A food cutter's lid is clamped by an arm on an upright post, and the post needs its bearing in the housing's top. Datum: the housing's upper face, on the post's axis.

The wall there is 5.5 mm thick in all. The post's head, 38 mm across, turns with its underside 3 mm above the datum. Its stem is 17.94 mm, and a cam fixed to the stem has its upper face 21.2 mm below the datum. The post should have about 0.2 mm of end play between the two.

It swings a quarter turn, some dozens of times a day, and is never greased. Someone leaning on the arm's grip puts 29 N m of tilt on it. Water runs over the top. The bearing must be replaceable, with access from below. We build 2,000 a year.

Slow swinging, no grease and a heavy tilt call for phosphor bronze against the stainless stem. Two stainless faces would gall.

Head and cam are 24.2 mm apart, so the bush is 24 mm long and uses all of that as bearing length. With the tilt spread over an 18 mm bore, the edge pressure is 6 × 29,000 / (18 × 24²) = 17 MPa, modest for this bronze.

A flange, 34 mm across and 3 mm thick, lies on the housing and carries the post's head. It stays under the 38 mm head, so water drips past it. The 24 mm barrel goes 21 mm down through the wall and takes an M24 × 1.5 thread, so a nut from below clamps it and it can be changed. Its end has a 1 mm chamfer to start the nut. Bore, thread and flange are turned in one chucking, so they are square to each other.

The part in CadQuery (millimetres):

```python
"""Post bush."""

import cadquery as cq

POST_D = 38
STEM_D = 18
BUSH_D = 24
BUSH_FLANGE = 3
BUSH_L = 24

low = BUSH_FLANGE - BUSH_L
result = (
    cq.Workplane("XY")
    .workplane(offset=low)
    .circle(BUSH_D / 2)
    .extrude(-low)
    .faces("<Z")
    .edges()
    .chamfer(1)
    .union(cq.Workplane("XY").circle((POST_D - 4) / 2).extrude(BUSH_FLANGE))
    .cut(cq.Workplane("XY").workplane(offset=low).circle(STEM_D / 2).extrude(BUSH_L))
)
```
